Each bumper of the robot stands on two steel arms. This part joins an arm to the chassis panel, so that a bent bumper can be changed from outside.

Datum is the arm's middle. The arm is 50 x 20 mm box tube, wall 2. At the tail it meets the part squarely; at the nose it meets it at 20 degrees, so its footprint grows to 21.3 mm high. The bumper's bar crosses in front of the arms and reaches 12.5 mm above and below their middle. At the tail its centre is 37.5 mm from the panel. M5 screws must go in past it with a straight driver. They thread into a tapped 5 mm steel plate welded behind the panel, which is 1.5 mm steel. At the tail the panel bends inward 28.5 mm below the arm's middle.

Loads: 1000 N pushing a bumper in, which at its end presses 1.5 kN on one arm and pulls the other with 530 N, or 450 N lifting it at mid-length. Bumper and chassis are both weldments, so expect errors of up to 1 mm. Outdoor use, 400 pieces a year; one part for nose and tail, please.

A flat plate is enough here: 5 mm S235, laser-cut, welded to the arm and coated with the bumper. It is 62 mm square. Beside and above the arm it leaves about 6 mm for the weld.

The screws can't sit around the arm, because at the leaning nose the bar would block the upper ones. All four go to one side, on 40 x 18 mm, in rows 20 and 38 mm from the arm's middle. At the nose the plate is fitted with them below, at the tail half a turn round, with them above, clear of the panel's bend. There the nearer row passes the bar by 7.5 mm.

The worst pull is 530 N on an arm. The foot then pivots on its far edge, 45 mm from the arm's middle, so the two nearer screws take about 440 N each, little for M5.

Holes of 7 mm give the 1 mm each way. A 6 mm hole in the middle vents the arm during welding.

CAD program (OpenSCAD, mm):

```openscad
// Bumper foot.

$fn = 96;

PLATE = 5;
FLOATING_5 = 7;  // clearance hole that meets a weldment
// drops: from the arm's middle
FOOT_W = 62;
FOOT_H = 62;
FOOT_DROP = 14;
FOOT_HOLES = [40, 18];
FOOT_HOLES_DROP = 29;
eps = 0.01;

// The corners of a rectangle.
module grid(across, along) {
    for (x = [-across / 2, across / 2], y = [-along / 2, along / 2])
        translate([x, y]) children();
}

module rounded_rectangle(w, h, r) {
    offset(r) square([w - 2 * r, h - 2 * r], center = true);
}

module foot() {
    difference() {
        linear_extrude(PLATE)
            difference() {
                translate([0, -FOOT_DROP]) rounded_rectangle(FOOT_W, FOOT_H, 5);
                circle(3);  // vents the arm while it is welded
            }
        // below the arm at the nose and above it at the tail, where a straight driver passes the bar
        translate([0, -FOOT_HOLES_DROP, -eps])
            grid(FOOT_HOLES[0], FOOT_HOLES[1])
                cylinder(d = FLOATING_5, h = PLATE + 2 * eps);
    }
}

foot();
```
